Each end of a low warehouse robot has a rubber safety edge that stops it on contact. The edge is stuck to this part, which must not give way before the rubber does.

Heights are from the underside of the base plate:
- Base plate: steel, 5 mm thick, 844 mm wide and 1,144 mm long, with corners of 77 mm radius.
- Safety edge: 18 mm high, from 4 to 22 mm. It wraps the end and both corners and ends 175 mm back from the front face. It switches at up to 150 N on a 50 mm length.
- Its lead passes through a sleeve made for a 7 mm hole, 188 mm to one side of the middle and 13 mm up.
- The cover's lower edge is at 24 mm.

Hands reach the edges. The shop's edge-finishing machine takes pieces up to 300 mm. Two per robot, 600 a year.

The rubber needs a smooth, continuous backing round the end of the robot. A single strip of 3 mm S355, laser cut flat and rolled at both corners, gives that without a joint, and it can be welded round the base plate's edge.

Its outside measures 850 mm across with 80 mm corners, so its inside fits the plate. It is 22 mm high: flush with the plate below, level with the top of the rubber, and 2 mm short of the cover.

Above the plate it stands free for 17 mm. The switching force acts 8 mm above the plate's top: 150 x 8 / (50 x 3² / 6) = 16 MPa, so the rubber gives first.

The 7 mm hole for the lead is cut in the flat. The strip is about 1.13 m long, too long for the edge-finishing machine, so its edges are broken 0.3 mm by hand brushing before it is rolled.

CAD program (FreeCAD, mm):

```python
"""Bumper rail, drawn in its place at the robot's front end, toward -y. z = 0 is the floor; the underside of the base plate is at z = 25."""

import math

import FreeCAD as App
import Part
from FreeCAD import Vector

EDGE_BREAK = 0.3  # of cut edges that a hand meets, brushed before rolling
WIDTH, LENGTH, CORNER = 850, 1150, 80
LAMP_Y = -400
BUMPER_Z = 29
BUMPER_H = 18
RAIL_T = 3
BUMPER_LEAD = (188, 38)
GROUND = 25
Y, Z = Vector(0, 1, 0), Vector(0, 0, 1)


def cut_edges(sheet, t):
    """The edges where the two skins of a sheet meet its narrow cut faces."""
    skins = [face for face in sheet.Faces if 2 * face.Area > t * sum(edge.Length for edge in face.Edges)]
    rims = [edge for skin in skins for edge in skin.Edges]
    return [edge for edge in rims if sum(edge.isSame(other) for other in rims) == 1]


def plan(inset):
    """The body's outline from above, so far inside the skin, from LAMP_Y round the front end."""
    x, y, r = WIDTH / 2 - inset, -LENGTH / 2 + inset, CORNER - inset
    cx, cy = x - r, y + r
    d = r * math.sqrt(0.5)

    def at(px, py):
        return Vector(px, py, GROUND)

    return [
        Part.LineSegment(at(-x, LAMP_Y), at(-x, cy)).toShape(),
        Part.Arc(at(-x, cy), at(-cx - d, cy - d), at(-cx, y)).toShape(),
        Part.LineSegment(at(-cx, y), at(cx, y)).toShape(),
        Part.Arc(at(cx, y), at(cx + d, cy - d), at(x, cy)).toShape(),
        Part.LineSegment(at(x, cy), at(x, LAMP_Y)).toShape(),
    ]


brushed = True

left, right = [
    Part.makeLine(
        Vector(side * WIDTH / 2, LAMP_Y, GROUND),
        Vector(side * (WIDTH / 2 - RAIL_T), LAMP_Y, GROUND),
    )
    for side in (-1, 1)
]
outline = Part.Wire(plan(0) + [right] + plan(RAIL_T)[::-1] + [left])
rail = Part.Face(outline).extrude(Z * (BUMPER_Z + BUMPER_H - GROUND))
rail = rail.cut(Part.makeCylinder(7 / 2, RAIL_T, Vector(BUMPER_LEAD[0], -LENGTH / 2, BUMPER_LEAD[1]), Y))
if brushed:
    rail = rail.makeChamfer(EDGE_BREAK, cut_edges(rail, RAIL_T))

result = rail
Part.show(result)
```
